- One of two jaws that spread inside a wire frame to hold it. Datum: the drive pinion's axis (x, forward); y sideways, z outward; mm.
- Rail carriage: face at x = 12, centre z = 52.5, M5 threads on 36 (z) x 32 (y).
- Rack, 16 thick: seats at x = -8, two M5 screws at y = 29, z = 26 and 53. The other jaw's rack slides past at y = -36.5 to -16.5 in the same plane.
- Gripper body: inside it y = -43 to 49 is free; it ends at z = 148. Stroke 56.5 outward.
- Steel tip: seats at y = 56, x = -50, z = 436, pushing outward, 10.5 degrees towards -x; two M4 screws, 12 apart across the push and 4.5 back from that point.
- Rubber pad, 38 x 98, near x = 7, z = 505, facing forward.
- Push 305 N, 21 beyond the tip's seat. Mass counts against payload.
- 400 yearly.

The tip stands far out and the jaw must be light, so it is a hollow A356 sand casting, 110 mm wide with walls of 4 to 5 mm. Three 26 mm holes in one side support the core and let the sand out.

Inside the gripper it narrows to a solid tongue, 76 x 20 mm, milled on both faces for carriage and rack. The push acts 77 mm to one side of the tongue's middle: 305 x 0.077 = 23 N m across its 76 mm width, only about 1.3 MPa. Front to back, its slanting line passes within 20 mm of the middle. The closed box is there for stiffness over the long reach.

The carriage screws are sunk 6 mm, so their heads clear the passing rack. One side of that face is cut 1 mm lower, or the other rack would rub on it.

The hollow part starts at z = 150, 2 mm clear of the body. A thickened pad behind the tip gives its M4 threads 11 mm. The face for the rubber is cast 2 mm above the jaw's outline and milled flat to 1 mm below it. Without that stock the cut would be only 1 mm deep and miss the outer 6 mm at each side of the rubber, where the draft leaves the cast skin up to 0.13 mm lower. With it, 1.9 mm comes off even at the rubber's edges, enough to clean a sand casting, and the wall is 4.2 mm.

CAD program (FreeCAD, mm):

```python
"""Upper jaw."""

import math
import FreeCAD as App
import Part
from FreeCAD import Vector

PITCH = {5: 0.8}
CLEAR = {5: 5.5}

BODY_W = 110
BODY_H = 296
BODY_FRONT = 54
DECK_T = 12  # the plate that carries rails and actuator
DECK_X = BODY_FRONT - DECK_T
RAIL_SPAN = (14, 148)
CARRIAGE_Z = 52.5
CARRIAGE_H = 30
TONGUE_X, TONGUE_W = (DECK_X - CARRIAGE_H - 20, DECK_X - CARRIAGE_H), 76
JAW_ROOT, JAW_WALL = BODY_H / 2 + 2, 4
UPPER_JAW = [(-50, JAW_ROOT), (16, JAW_ROOT), (-2, 225), (16, 486), (-12, 544), (-90, 440), (-68, 320)]
JAW_CORE_HOLES = [(-27, 205), (-28, 340), (-14, 470)]
PAD_L = 38
PAD_AT = 0.33
PAD_RUN_OUT = 32  # of the machined face, past each end of a pad
PAD_STOCK = 2  # cast onto that face, above the jaw's outline
TIP_PADS, TIP_PAD_D, TIP_PAD_Y, TIP_WALL = {1: (-50, 436), -1: (104, -335)}, 34, BODY_W / 2 + 1, 11
TIP_HEEL = 12
TIP_SCREWS = [(6, 7.5), (-6, 7.5)]
GRIP_MODULE, GRIP_TEETH, GRIP_TURN = 1.5, 24, 180
GRIP_R = GRIP_MODULE * GRIP_TEETH / 2
GRIP_STROKE = math.radians(GRIP_TURN) * GRIP_R
RACK_SCREWS = (26, 53)
RACK_SCREW_Y = GRIP_R + 11
TONGUE_END = JAW_ROOT - 6

X, Y = Vector(1, 0, 0), Vector(0, 1, 0)


def outline(points, r):
    """A polygon with rounded corners."""
    corners = []
    for a, b, c in zip([points[-1], *points], points, [*points[1:], points[0]]):
        u, v = (b - a).normalize(), (c - b).normalize()
        half = u.getAngle(v) / 2
        run = r * math.tan(half)
        middle = b + (v - u).normalize() * (r / math.cos(half) - r)
        corners.append((b - u * run, middle, b + v * run))
    edges = []
    for corner, following in zip(corners, [*corners[1:], corners[0]]):
        edges.append(Part.Arc(*corner).toShape())
        edges.append(Part.LineSegment(corner[2], following[0]).toShape())
    return Part.Wire(edges)


def rectangle(a, b, x=0, y=0):
    return [(x - a / 2, y - b / 2), (x + a / 2, y - b / 2), (x + a / 2, y + b / 2), (x - a / 2, y + b / 2)]


def inset(points, d):
    """The counterclockwise polygon with each side moved in by d."""
    moved = []
    for a, b, c in zip([points[-1], *points], points, [*points[1:], points[0]]):
        u = Vector(b[0] - a[0], b[1] - a[1], 0).normalize()
        v = Vector(c[0] - b[0], c[1] - b[1], 0).normalize()
        shift = d / (1 + u.dot(v))
        moved.append((b[0] - (u.y + v.y) * shift, b[1] + (u.x + v.x) * shift))
    return moved


def drafted(points, r, levels):
    """A prism with draft: the outline in x and z at each (y, inset), joined by straight flanks."""
    wires = [outline([Vector(x, y, z) for x, z in inset(points, d)], r) for y, d in levels]
    return Part.makeLoft(wires, True, True)


def cast_side():
    """The jaw's outline with stock on the rubber's face; the sides next to it run on to meet it."""
    points = [Vector(x, z, 0) for x, z in UPPER_JAW]
    face = (points[4] - points[3]).normalize()
    for corner, beside in ((3, 2), (4, 5)):
        along = points[corner] - points[beside]
        points[corner] = points[corner] + along * (PAD_STOCK / (along.x * face.y - along.y * face.x))
    return [(p.x, p.y) for p in points]


def jaw_casting():
    half = BODY_W / 2
    jaw = drafted(cast_side(), 5, [(-half, 4), (3 - half, 1.2), (0, 0), (half - 3, 1.2), (half, 4)])
    x, z = TIP_PADS[1]
    pad = Part.makeCone(TIP_PAD_D / 2 + 0.5, TIP_PAD_D / 2, 5, Vector(x, TIP_PAD_Y - 3, z), Y)
    low, high = RAIL_SPAN[0] - 2, JAW_ROOT + 4
    tongue = rectangle(TONGUE_X[1] - TONGUE_X[0] + 4, high - low, sum(TONGUE_X) / 2, (low + high) / 2)
    tongue = drafted(tongue, 2, [(-TONGUE_W / 2, 0.7), (0, 0), (TONGUE_W / 2, 0.7)])
    return jaw.fuse(pad).fuse(tongue).removeSplitter()


def jaw_core():
    half = BODY_W / 2 - JAW_WALL
    core = drafted(inset(UPPER_JAW, JAW_WALL + 1.2), 4, [(-half, 2), (2 - half, 0), (half - 2, 0), (half, 2)])
    core = core.cut(Part.makeBox(200, 200, JAW_ROOT + 12, Vector(-100, -100, 0)))
    x, z = TIP_PADS[1]
    core = core.cut(Part.makeCone(14, 17, TIP_WALL, Vector(x, TIP_PAD_Y - TIP_WALL, z), Y))
    for x, z in JAW_CORE_HOLES:
        core = core.fuse(Part.makeCylinder(13, 27, Vector(x, half - 2, z), Y))
    return core.removeSplitter()


def tip_holes():
    """The tip's vee looks straight away from the other's at half stroke."""
    (x, z), (other_x, other_z) = TIP_PADS[1], TIP_PADS[-1]
    away = Vector(x - other_x, 0, z - other_z + GRIP_STROKE).normalize()
    across = away.cross(Y)
    return [Vector(x, TIP_PAD_Y, z) + across * a + away * (h - TIP_HEEL) for a, h in TIP_SCREWS]


part = jaw_casting().cut(jaw_core())

# machined ends of the tongue and the tip pad
part = part.cut(Part.makeBox(200, 200, RAIL_SPAN[0], Vector(-100, -100, 0)))
part = part.cut(Part.makeBox(60, 10, 60, Vector(TIP_PADS[1][0] - 30, TIP_PAD_Y, TIP_PADS[1][1] - 30)))
for place in tip_holes():
    part = part.cut(Part.makeCylinder(4 / 2, TIP_WALL + 1, place, -Y))

# The faces for the carriage and for the rack.
for x in (TONGUE_X[1], TONGUE_X[0] - 3):
    part = part.cut(Part.makeBox(3, BODY_W, TONGUE_END, Vector(x, -BODY_W / 2, 0)))

# Room for the other jaw's rack to slide by.
relief = [Vector(TONGUE_X[0] + 1, y, z) for z, y in rectangle(TONGUE_END, 44, TONGUE_END / 2, -30)]
part = part.cut(Part.Face(outline(relief, 11)).extrude(Vector(-3, 0, 0)))

# carriage screws
for y in (-16, 16):
    for z in (CARRIAGE_Z - 18, CARRIAGE_Z + 18):
        part = part.cut(Part.makeCylinder(9.5 / 2, 6, Vector(TONGUE_X[0], y, z), X))
        part = part.cut(Part.makeCylinder(CLEAR[5] / 2, 14, Vector(TONGUE_X[0] + 6, y, z), X))

# rack screws: threads at their major diameter, with three more pitches of tap drill below
for z in RACK_SCREWS:
    place = Vector(TONGUE_X[0], RACK_SCREW_Y, z)
    part = part.cut(Part.makeCylinder(5 / 2, 12, place, X))
    part = part.cut(Part.makeCylinder((5 - PITCH[5]) / 2, 12 + 3 * PITCH[5], place, X))

# the rubber's face, a millimetre under the outline
a, b = UPPER_JAW[3:5]
length = PAD_L + 2 * PAD_RUN_OUT
pad_face = Part.makeBox(length, BODY_W + 10, PAD_STOCK + 3, Vector(-length / 2, -(BODY_W + 10) / 2, -1))
pad_face.Placement = App.Placement(
    Vector(a[0] + (b[0] - a[0]) * PAD_AT, 0, a[1] + (b[1] - a[1]) * PAD_AT),
    App.Rotation(Y, math.degrees(math.atan2(b[1] - a[1], a[0] - b[0]))),
) * pad_face.Placement
part = part.cut(pad_face)

result = part.removeSplitter()
Part.show(result)
```
